A box-shaped steel stand lifts a welding robot off the floor, and this part closes its front or its rear. The stand is 550 mm wide and 550 high outside. Two side plates, 6.35 thick with outer faces 550 apart, end against the part's inner face over the full height; a 25.4 mm top plate and a 15.88 mm floor plate, both 537.3 wide, meet the same face flush with its upper and lower edges. The robot weighs 276 kg and tips the stand with up to 3,400 Nm, fore and aft, over 714 mm between the two end walls. The hall is dry but full of spatter. We need 200 a year.

Tipping is the load to check. If the two end walls carried all of it, each would see 3,400 / 0.714 = 4.8 kN, which over 550 × 6.35 mm is 1.4 MPa. Strength therefore doesn't set the thickness. The joint to the 25.4 mm top plate does: it needs a weld with more heat than thin sheet takes without warping, so I use 6.35 mm S235, the same plate as the sides.

The part is a plain 550 × 550 rectangle, laser-cut. It covers the ends of the side plates, so all upright seams lie at the outer corners, where a torch reaches them. It has no holes or bends, and front and rear are the same piece. Paint follows after welding.

CAD program (build123d, mm):

```python
"""Riser wall."""

from math import hypot
from build123d import *

RISER_HEIGHT, RISER_WIDTH = 550, 550
TOP = Location()


def oblong(u0, u1, v0, v1, r=0):
    return [(u0, v0, r), (u1, v0, r), (u1, v1, r), (u0, v1, r)]


RISER_WALL = 6.35


def chamfered(points):
    """Corners (u, v, size) without repeats; a negative size becomes a chamfer, a positive one stays as a radius."""
    points = [(*p, 0)[:3] for k, p in enumerate(points) if tuple(p[:2]) != tuple(points[k - 1][:2])]
    out = []
    for before, (u, v, size), after in zip(points[-1:] + points, points, points[1:] + points[:1]):
        if size >= 0:
            out.append((u, v, size))
        else:
            out += [(u - size * (a - u) / hypot(a - u, b - v), v - size * (b - v) / hypot(a - u, b - v), 0) for a, b, _ in (before, after)]
    return out


def outline(points):
    """A sketch through corners with their radii and chamfers."""
    points = chamfered(points)
    if sum(a[0] * b[1] - a[1] * b[0] for a, b in zip(points, points[1:] + points[:1])) < 0:
        points.reverse()
    with BuildSketch() as sketch:
        Polygon(*[p[:2] for p in points], align=None)
        for u, v, r in points:
            if r:
                fillet(sketch.vertices().sort_by_distance((u, v, 0))[0], r)
    return sketch.sketch


def pad(shape, at, start, end, mode=Mode.ADD):
    """Extrudes a sketch, or a list of corners, along the normal of "at"."""
    sketch = outline(shape) if isinstance(shape, list) else shape
    extrude(at * Pos(0, 0, start) * sketch, end - start, dir=Plane(at).z_dir, mode=mode)


with BuildPart() as wall:
    pad(oblong(-RISER_WIDTH / 2, RISER_WIDTH / 2, 0, RISER_HEIGHT), TOP, 0, RISER_WALL)

result = wall.part
```
